Background: a small brushless fan hangs in a cover over a heat sink. This part holds its bearing, stator and driver board, and leads its wires out.

Heights are from the seats on the cover's three arms, on the shaft's axis.
- Seats 7.4 mm wide, 1.2 deep, to radius 28.7, every 120°; 1.6 mm screws at radius 24.3.
- Bronze bush 6 mm outside (+0.015 to +0.031), 6 long, from 0.7 to 6.7. It must stay put without glue.
- Below it, a 5 x 0.5 mm thrust washer, then a lock washer that spreads to 5.7 mm while it is pushed on from below, under height 0.
- Driver board 27 mm across, 8.6 mm hole, underside at 0; stator bore 8.5 mm.
- Rotor from 2.2 up: hub 31 mm across, blades to radius 44.5.
- Four 1 mm wires at 1.8 mm pitch, soldered under the board at radius 11.5, opposite one seat; guide them to about radius 39. Their 8.8 x 3.4 mm plug is already fitted.
- Heat sink at −3.4.
- 200,000 a year.

The bush decides the material: its seat must grip for years in warm air, so the part is moulded in glass-filled, flame-retardant PBT, which creeps little.

A plain moulded bore would scatter too much for a press fit. Six V-shaped ribs stand in a clear bore of 6.15 mm instead, with crests at 5.93 mm that give way to the bush. With crests held to ±0.055 mm, the grip runs from 0.030 to 0.156 mm. That band is tight for moulding, so it needs gauging and a push-out test. A 0.7 mm lead-in starts the bush, and a 5.3 mm lip stops it.

Under the lip the recess is 6.2 mm or wider, so the lock washer can spread. The tube is 8.4 mm outside for the stator, and its wider foot forms the board's ledge.

A fourth arm covers the wires. They are pressed from below into combs with 0.8 mm slots that pinch them. A 10 mm notch in the floor passes the plug and leaves the solder pads in reach. Everything pulls straight from a two-plate mould.

CAD program (CadQuery, mm):

```python
"""Motor base.

The origin is on the shaft's axis at the floor's underside, 2.8 mm below the seats on the cover's arms.
ARM_TOP and the constants that end in _Z count from a level 25 mm lower still.
"""

from math import sqrt
import cadquery as cq

ARM_TOP = 29
EAR_W, EAR_R, EAR_T, FIXING_R = 7, 28.5, 1.2, 24.3
FAN_THREAD = 1.6
HUB_R = 15.5
BASE_Z, BASE_T, TUBE_D, TUBE_FOOT, TUBE_LIP = 25, 1.2, 8.4, 9.8, 5.3
CLIP_ROOM = 6.2  # the clip spreads to 5.7 as it passes over the shaft
BUSH_Z = 28.5
BUSH_D = 6
BUSH_L = 6
BUSH_GRIP = 0.07
BUSH_ROOM = 0.15
BUSH_LEAD_IN = 0.7
CRUSH_RIBS, CRUSH_R, CRUSH_LAND, CRUSH_ANGLE = 6, 0.3, 0.05, 15  # turned so that the melt's fronts meet where the tube's wall bends little
DRIVER_Z = ARM_TOP - EAR_T
LEAD_PITCH = 1.8
LEAD_SLOT = 0.8
COMB_L = 2
COMB_H = 1.6
NOTCH_R, NOTCH_W, COMB_LEAD_IN = 9, 10, 0.2  # the notch in the base's floor bares the lead's pads and passes its plug
LEAD_ARM_R, LEAD_ARM_W = 39, 9.4
LEAD_W = LEAD_ARM_W - 2 * BASE_T
UP = True, True, False

rim, seat, ledge = ARM_TOP - BASE_Z, BUSH_Z - BASE_Z, DRIVER_Z - BASE_Z
mouth, bore, crest, root = seat + BUSH_L, (BUSH_D + BUSH_ROOM) / 2, (BUSH_D - BUSH_GRIP) / 2, HUB_R + 0.5

ear = (
    cq.Workplane("XY", origin=(EAR_R / 2, 0, rim - EAR_T))
    .box(EAR_R, EAR_W, EAR_T, centered=UP)
    .edges("|Z and >X")
    .fillet(1)
)

# The fourth arm is a channel over the lead; the wires are pressed from below into a comb at each end
comb_z = rim - EAR_T - COMB_H
channel = (
    cq.Workplane("XY", origin=(-(LEAD_ARM_R + root) / 2, 0, comb_z))
    .rect(LEAD_ARM_R - root - 2 * COMB_L, LEAD_W)
    .extrude(COMB_H)
    .rarray(1, LEAD_PITCH, 1, 4)
    .rect(LEAD_ARM_R, LEAD_SLOT)
    .extrude(COMB_H)
    .union(cq.Workplane("XY", origin=(-root / 2, 0, comb_z)).box(root, LEAD_W, COMB_H, centered=UP))
)
base = (
    cq.Workplane("XY", origin=(-LEAD_ARM_R / 2, 0, comb_z))
    .box(LEAD_ARM_R, LEAD_ARM_W, COMB_H + EAR_T, centered=UP)
    .edges("|Z and <X")
    .fillet(1)
    .cut(channel)
    .edges("|X")
    .edges("<Z")
    .filter(lambda e: abs(e.Length() - COMB_L) < 1e-3)
    .chamfer(COMB_LEAD_IN)
)
for angle in (0, 120, 240):
    base = base.union(ear.rotate((0, 0, 0), (0, 0, 1), angle))
base = base.cut(cq.Workplane("XY").circle(HUB_R - BASE_T / 2).extrude(rim + 1))

# Cup and bearing tube: a ledge for the driver board, a lip for the bush, a recess for the clip
cup = (
    cq.Workplane("XZ")
    .polyline([
        (TUBE_FOOT / 2 - BASE_T, 0), (HUB_R - 0.1, 0), (HUB_R, rim - EAR_T), (HUB_R, rim),
        (HUB_R - BASE_T, rim), (HUB_R - BASE_T - 0.1, BASE_T), (TUBE_FOOT / 2, BASE_T), (TUBE_FOOT / 2, ledge),
        (TUBE_D / 2, ledge), (TUBE_D / 2 - 0.07, mouth), (bore + 0.05, mouth), (bore, seat),
        (TUBE_LIP / 2, seat), (TUBE_LIP / 2, ledge), (CLIP_ROOM / 2, ledge),
    ])
    .close()
    .revolve(360, (0, 0, 0), (0, 1, 0))
)

# V-shaped crush ribs with a lead-in: they grip the bush, and their crests give way to what the moulding scatters
ribs = (
    cq.Workplane("XY", origin=(0, 0, seat))
    .polarArray(-(crest + CRUSH_R - CRUSH_LAND * sqrt(3) / 2), CRUSH_ANGLE, 360, CRUSH_RIBS)  # negative: a corner faces the axis
    .polygon(3, 2 * CRUSH_R)
    .extrude(BUSH_L)
)
bush_room = (
    cq.Workplane("XZ")
    .polyline([(0, seat), (crest, seat), (crest, mouth - BUSH_LEAD_IN), (bore + 0.1, mouth), (0, mouth)])
    .close()
    .revolve(360, (0, 0, 0), (0, 1, 0))
)
base = base.union(cup).union(ribs).cut(bush_room)

# The lead's way out is open underneath: a gap in the rim, over a notch in the floor
way_out = cq.Workplane("XY", origin=(-(root + NOTCH_R) / 2, 0, 0))
base = (
    base
    .cut(way_out.box(root - NOTCH_R, LEAD_W, rim, centered=UP))
    .cut(way_out.box(root - NOTCH_R, NOTCH_W, BASE_T, centered=UP))
)

fixings = (
    cq.Workplane("XY")
    .polarArray(FIXING_R, 0, 360, 3)
    .circle(FAN_THREAD / 2 + 0.2)
    .extrude(rim + 1)
)
result = base.cut(fixings)
```
